Two upright shafts, one above the other, have to turn together although their axes can be 0.2 mm apart. We want a loose disc between their hubs that passes the torque and slides to make up the difference.

The hubs' flat faces are 8.5 mm apart. Each has a tongue 20 mm long, 4.96 mm wide and 3.2 high; the two tongues stand square to each other. The shafts are 8 mm thick. The lower one stands 3 mm out of its hub's face, the upper one 2 mm.

The upper hub is lowered onto the disc at assembly, out of sight, so nothing may jam in height. The torque is 1.08 N·m at most and reverses with every swing of about 104°. A little lost motion does no harm, as the end stops act on the upper shaft. The surroundings are clean and dry. Yearly quantity: 300.

Acetal slides well on metal without oil, which suits a disc that shifts at every swing. It is turned to the tongues' 20 mm, and the slots are milled, the second square to the first.

- **Thickness, 8 mm:** this leaves 0.5 mm between the hubs, so the upper one can't clamp the disc.
- **Slots, 5 mm wide and 3.5 deep:** a tongue has 0.04 mm of play and never reaches the floor.
- **Bore, 9 mm:** both shaft ends reach into it with 0.5 mm all round, more than the 0.2 mm error. It also takes away the place where the slots cross, whose corners are only 3.5 mm from the axis. So 4.5 mm of acetal remains behind each slot.

The upper tongue has the shorter grip, 3.2 - 0.5 = 2.7 mm. Its halves press about 6.7 mm from the axis with 1,080 / 13.4 = 80 N each. On 2.7 × 5.9 mm that is 5 MPa, which acetal bears.

The model, in CadQuery:

```python
"""Coupling disc."""

import cadquery as cq

COUPLING_D, TONGUE = 20, (5, 3.2)
DISC_T = 8
DISC_BORE = 9
DISC_SLOT = 3.5

disc = (
    cq.Workplane("XY")
    .circle(COUPLING_D / 2)
    .circle(DISC_BORE / 2)
    .extrude(DISC_T)
)
lower_slot = cq.Workplane("XY").rect(2 * COUPLING_D, TONGUE[0]).extrude(DISC_SLOT)
upper_slot = (
    cq.Workplane("XY")
    .workplane(offset=DISC_T - DISC_SLOT)
    .rect(TONGUE[0], 2 * COUPLING_D)
    .extrude(DISC_SLOT)
)

result = disc.cut(lower_slot).cut(upper_slot)
```
